In a hydraulic jack's overload valve, this piece shuts a 1.5 mm orifice until the oil reaches 55.5 MPa, then lifts and lets it escape. The orifice opens in the flat floor of an 8.5 mm bore, and its sharp edge in ductile iron is the seat. Measured from that edge, the flat face of an adjusting screw stands 15.4 mm up the bore. Between screw and poppet sits a coil spring, 7.8 mm outside and 5.2 mm inside, which must be 10.8 mm long with the valve shut and then presses with about 98 N. The poppet must find its seat again after every opening, in hydraulic oil from -20 to 60 °C. The jack maker needs 50,000 a year.

A cone centres itself on a sharp edge, so the poppet ends in a 40° needle, from 3 mm down to 0.6 mm. It is turned from C45 bar in one chucking, hardened so that the iron edge beds to it and not the reverse, and ground on the needle.

The head is 7.9 mm across and 2.5 mm thick. It carries the spring and leaves 0.3 mm all round in the bore. That ring is 7.7 mm², far more than the orifice's 1.8 mm², so it doesn't choke the flow.

A 4.8 mm stem runs up inside the spring and keeps it straight. Its 9.9 mm length is also the stop: it meets the adjusting screw after 0.9 mm of lift. The needle reaches 1.2 mm into the orifice when shut, so 0.3 mm is still inside at full lift and guides it back.

The model, in CadQuery:

```python
"""Overload poppet, needle down. z = 0 is the underside of the head, 2.06 mm above the orifice's edge when shut."""

from math import radians, tan
import cadquery as cq

SPRING_L = 10.8
POPPET_D, POPPET_T, POPPET_STEM_D, RELIEF_LIFT = 7.9, 2.5, 4.8, 0.9
NEEDLE_D, NEEDLE_TIP_D, NEEDLE_ANGLE = 3, 0.6, 40  # its tip is still 0.3 deep in the orifice at full lift
NEEDLE_L = (NEEDLE_D - NEEDLE_TIP_D) / 2 / tan(radians(NEEDLE_ANGLE / 2))
POPPET_OUTSIDE = [(NEEDLE_TIP_D / 2, -NEEDLE_L), (NEEDLE_D / 2, 0), (POPPET_D / 2 - 0.4, 0), (POPPET_D / 2, 0.4), (POPPET_D / 2, POPPET_T), (POPPET_STEM_D / 2, POPPET_T),
                  (POPPET_STEM_D / 2, POPPET_T + SPRING_L - RELIEF_LIFT)]


def to_axis(outline):
    return [(0, outline[0][1]), *outline, (0, outline[-1][1])]


poppet = cq.Workplane("XZ").polyline(to_axis(POPPET_OUTSIDE)).close().revolve(360, (0, 0), (0, 1))

result = poppet
```
